At each end of a cart's deck this plate stands against the outer side of a cross tube, 60 mm high with 12 mm corner radii, and backs a plastic strip that guides a sliding pallet. Heights count from the tube's top and lengths from the deck's centreline: the strip lies from 30 to 70 mm up and from -790 to +765 mm, with seven M6 threads at 50 mm up, 230 mm apart, the middle one at -40 mm. A hard stop can press the pallet, 1,440 mm wide, against the strip with 7.4 kN; an angle that carries a cover is welded to the plate's outer side, from 18 mm below to 27 mm above the tube's top, and cover sheets stand 812 mm to each side. It works at 5 to 40 °C, and 24 plates are needed a year.

Pressed at 50 above the tube's top, the plate bends outward about the weld at its lower edge, 98 below the load. At 5 thick and loaded along 1,440 it sees at most 7,400 x 98 / 6,000 = 121 MPa, which S235 carries. That weld alone does not: a fillet with a throat of 3.5, along the tube's length of 1,362, would be bent open at its root with 7,400 x 98 x 6 / (1,362 x 3.5²) = 261 MPa, above the 235 at which S235 yields. So a second weld, with a throat of at least 3, must run in the groove between the plate and the tube's upper corner before the strip goes on. At least 36 above the first, it takes a pull of at most 7,400 x 98 / 36 = 20,100 N, about 5 MPa.

It reaches from 48 below the tube's top, where the flat side begins and a weld can sit, to 70 above, level with the strip. It runs from -790 to +805, clear of the covers.

Plastic grows far more than steel, so only the middle screw has a round 7 hole; the other six have slots 15 x 7. The upper edge also has a notch, 27 wide, and a sloped corner at the rear end. Laser cutting gives outline, slots and notch in one go; the edges are then ground.

CAD program (FreeCAD, mm):

```python
"""Guide plate. x counts from the deck's centreline; the cross tube's top is at y = 920."""

import FreeCAD as App
import Part
from FreeCAD import Vector

M6_CLEAR = 7
EDGE_BREAK, HAND_HOLE = 0.3, 50  # on both sides of the cut edges of large panels and plates, and of their openings from this size
END_COVER_TOP = 950
GUIDE_T, GUIDE_YS, GUIDE_ZS, GUIDE_NOTCH, GUIDE_RAMP = 5, (-790, 805), (872, 990), (735, 762), 30
GUIDE_SCREWS, GUIDE_PITCH, GUIDE_MID, GUIDE_SCREW_Z, GUIDE_SLOT = 7, 230, -40, 970, 15


def row_of(count, pitch, middle=0):
    return [middle + (k - (count - 1) / 2) * pitch for k in range(count)]


GUIDE_SCREW_YS = row_of(GUIDE_SCREWS, GUIDE_PITCH, GUIDE_MID)


def rims(plate):
    """The outline and the large openings of a flat piece, on both of its faces."""
    flats = [face for face in plate.Faces if abs(face.normalAt(0, 0).z) > 0.99]
    return [edge for face in flats for wire in face.Wires if wire.BoundBox.XLength > HAND_HOLE for edge in wire.Edges]


def slot(length, width, height):
    r, x = width / 2, (length - width) / 2
    wire = Part.Wire([
        Part.LineSegment(Vector(-x, -r, 0), Vector(x, -r, 0)).toShape(),
        Part.Arc(Vector(x, -r, 0), Vector(x + r, 0, 0), Vector(x, r, 0)).toShape(),
        Part.LineSegment(Vector(x, r, 0), Vector(-x, r, 0)).toShape(),
        Part.Arc(Vector(-x, r, 0), Vector(-x - r, 0, 0), Vector(-x, -r, 0)).toShape(),
    ])
    return Part.Face(wire).extrude(Vector(0, 0, height))


def strip_screw_holes():
    """The middle hole holds the plastic strip, which grows along the slots."""
    holes = [slot(GUIDE_SLOT, M6_CLEAR, 2 * GUIDE_T).translated(Vector(y, 0, -GUIDE_T))
             for y in GUIDE_SCREW_YS if y != GUIDE_MID]
    holes.append(Part.makeCylinder(M6_CLEAR / 2, 2 * GUIDE_T, Vector(GUIDE_MID, 0, -GUIDE_T)))
    return holes


(front, back), (low, high), sill = GUIDE_YS, GUIDE_ZS, END_COVER_TOP - 2
points = [(front, low), (back, low), (back, sill), (back - GUIDE_RAMP, high), (GUIDE_NOTCH[1], high), (GUIDE_NOTCH[1], sill),
          (GUIDE_NOTCH[0], sill), (GUIDE_NOTCH[0], high), (front, high)]
outline = Part.makePolygon([Vector(x, y, -GUIDE_T / 2) for x, y in points + points[:1]])
plate = Part.Face(outline).extrude(Vector(0, 0, GUIDE_T))
corners = [e for e in plate.Edges if abs(e.CenterOfMass.z) < 1e-6]
plate = plate.makeFillet(2.5, corners)
plate = plate.cut([hole.translated(Vector(0, GUIDE_SCREW_Z, 0)) for hole in strip_screw_holes()])
plate = plate.makeChamfer(EDGE_BREAK, rims(plate))

result = plate
Part.show(result)
```
